- The rim on top of a blower's outlet duct, where the blower seals against the underside of a shelf.
- Datum: centre of the outlet, x along its longer side.
- Duct below: 90 x 84 inside. Two 3 mm side plates stand at y = ±42, each 100 wide, and 1.2 mm sheet closes the other two sides. The rim is welded to their top edges.
- Gasket above: a sponge frame stuck to the shelf, 90 x 84 inside and 8 wide, squeezed from 10 to 7 mm. It pushes back with about 85 N.
- The blower stands on rubber and is slid in from the side, under a slip sheet that covers the gasket, so it may sit a few millimetres off centre.
- Indoor air. 600 a year.

The rim needs a flat face that still seals on the gasket when the blower sits off centre. I laser cut a plain frame from 3 mm DC01, the same gauge as the side plates it is welded to, and zinc plate it with the finished housing.

The opening matches the duct at 90 x 84, so no step stands in the air. The rim is 12 mm wide all round, which makes the frame 114 x 108. The gasket is 8 mm wide, so with the blower 4 mm off in any direction the sponge still lies inside the rim's outer edge, and at the opening at least 4 mm of its width still seals.

Outside the duct the frame overhangs by 7 mm in x and 9 mm in y, which gives the welds a corner to run in. The gasket's 85 N is trivial for 3 mm plate. Corners of 5 mm radius take the sharp points off the plate, but they don't keep it from snagging when the blower slides in: the free sponge hangs 3 mm lower than the rim's face, in the way of its straight leading edge. The slip sheet keeps the two apart, and is drawn out once the blower is in place.

CAD program (CadQuery, mm):

```python
"""Outlet flange."""

import cadquery as cq

PLATE = 3  # this rim and the side plates below it
CORNER_R = 5  # the rim's outer corners
SCROLL_W = 84
SCROLL = (157, 146, 135, 124)  # axis to the wrap: outlet side, bottom, far side, top
TONGUE_X = 67
OUTLET_RIM = 12
OUTLET_L = SCROLL[0] - TONGUE_X


def blank(w, h, t, r=1.5):
    return cq.Workplane("XY").rect(w, h).extrude(t).edges("|Z").fillet(r)


def outlet_frame(t, rim):
    plate = blank(OUTLET_L + 2 * rim, SCROLL_W + 2 * rim, t, CORNER_R)
    return plate.cut(blank(OUTLET_L, SCROLL_W, t))


result = outlet_frame(PLATE, OUTLET_RIM)
```
